The dirty-water tank of a scrubbing robot works under suction of up to 12 kPa. Its flat lid comes off for cleaning after every shift, and the joint must seal again each time by hand force alone.

- Tank top: two openings side by side, each 172 × 163 mm with 14 mm corner radii, and a 40 mm bridge between them along the tank.
- Lid: a flat sheet of 6 mm acrylic, 196 × 424 mm, centred over the pair.
- Two M5 hand screws on the long centre line, 201 mm to each side of the middle.
- The moulded tank top is not perfectly flat.
- Dirty water, disinfectant.
- It must stay with the lid when that is lifted.
- 300 a year, plus spares.

Two hand screws can't squeeze a hard seal over this length, and a moulded top is uneven. Soft closed-cell EPDM foam, 3 mm thick, follows it, soaks up no dirty water and stands the disinfectant. The screws only have to close it by about 0.9 mm at the ends. Between them they hardly squeeze it, for the lid gives way first: foam pressed to 30 kPa along both sides would bow it up by some 19 mm. Once the fan runs, 12 kPa over both openings pulls the lid down with some 670 N and does the rest.

The gasket is one piece, 192 × 416 mm, so it lies just inside the lid's edge and can be glued to the lid. Its two windows match the tank's openings. That leaves 10 mm of foam along the sides, 25 mm at the ends, where the screws pass, and the full 40 mm over the bridge.

The screw holes are 7 mm, so an M5 screw doesn't drag the foam. A steel-rule die cuts outline, windows and holes in one stroke, and costs little enough for a few hundred pieces.

The part in CadQuery (millimetres):

```python
"""Tank gasket. The middle of the lid and of the pair of openings is at x = -46, y = 75; y runs along the tank, and z = 0 is the face that lies on it."""

import cadquery as cq

MOUTH_AT, MOUTH, MOUTH_BRIDGE, TANK_LID_SCREWS = (-46, 75), (172, 366), 40, [(-46, -126), (-46, 276)]


def tank_mouths(thick):
    """The bridge between the two props the long walls."""
    long = (MOUTH[1] - MOUTH_BRIDGE) / 2
    return (
        cq.Workplane("XY", origin=(*MOUTH_AT, 0))
        .rarray(1, long + MOUTH_BRIDGE, 1, 2)
        .rect(MOUTH[0], long)
        .extrude(thick)
        .edges("|Z")
        .fillet(14)
    )


TANK_GASKET_T = 3

gasket = (
    cq.Workplane("XY", origin=(*MOUTH_AT, 0))
    .rect(MOUTH[0] + 20, MOUTH[1] + 50)
    .extrude(TANK_GASKET_T)
    .edges("|Z")
    .fillet(20)
)
screws = cq.Workplane("XY").pushPoints(TANK_LID_SCREWS).circle(7 / 2).extrude(TANK_GASKET_T)

result = gasket.cut(tank_mouths(TANK_GASKET_T)).cut(screws)
```
